The two halves of a drone's ball-shaped sensor housing meet in a flat seam that must keep out spray and salt damp, and one half comes off often for adjustment. One half has a groove for the seal, from 103 to 108.5 mm radius about the ball's centre, cut straight across the bottom between 97.5 and 103 mm below it; the other half is flat, and closes to 2.0 mm from the groove's floor on four screws. At the bottom a 38 mm lens barrel, with a seal of its own, passes through the seam. The halves are thin plastic and must not be forced apart. We use 40 a year.

Thin plastic halves on four screws can't press a solid rubber seal evenly, so this one is soft closed-cell EPDM foam. It is 3 mm thick in a 2.0 mm gap and so squeezed by a third, which takes up unevenness in both faces with little force.

It is cut flat by laser from sponge sheet, which needs no tool for 40 a year. The band is 4.9 mm wide in a 5.5 mm groove: 0.3 mm of play on each side lets it drop in and leaves some room to spread. One face is self-adhesive and stays in the groove, so the seal doesn't fall out when the housing is opened.

The outline follows the groove's arc and its straight bottom. There it is cut away 18 mm to either side of the middle, so that both ends press on the lens barrel by 1 mm. Ends that stopped 0.3 mm from the barrel would touch only its own O-ring, which stands 0.5 mm proud and so would press just 0.2 mm into them. That is less than the 0.3 mm that the band can sit off centre in its groove, so one end could stand 0.1 mm clear of the O-ring and let spray in at the lowest point. With the longer ends, the looser one still presses on the barrel by 0.7 mm.

CAD program (CadQuery, mm):

```python
"""Pod gasket, drawn flat and not squeezed. The ball's centre is at x = y = 0, -y is down, and z runs through the thickness."""

import cadquery as cq

POD_R = 110
POD_CHIN = 104.5
GASKET_T = 3
GASKET_GROOVE = (1.5, 7)
BARREL_D = 38


def rim_outline(outside, inside, plane):
    """The ring in which the two large shells meet."""
    s = cq.Workplane(plane)
    for inset in (outside, inside):
        half = ((POD_R - inset) ** 2 - (POD_CHIN - inset) ** 2) ** 0.5
        s = (
            s.moveTo(half, inset - POD_CHIN)
            .threePointArc((0, POD_R - inset), (-half, inset - POD_CHIN))
            .close()
        )
    return s


barrel_gap = (
    cq.Workplane("XY", origin=(0, -POD_R, 0))
    .box(BARREL_D - 2, POD_R / 2, GASKET_T, centered=(True, False, False))
)  # both ends press on the barrel by 1 mm

result = (
    rim_outline(GASKET_GROOVE[0] + 0.3, GASKET_GROOVE[1] - 0.3, "XY")
    .extrude(GASKET_T)
    .cut(barrel_gap)
)
```
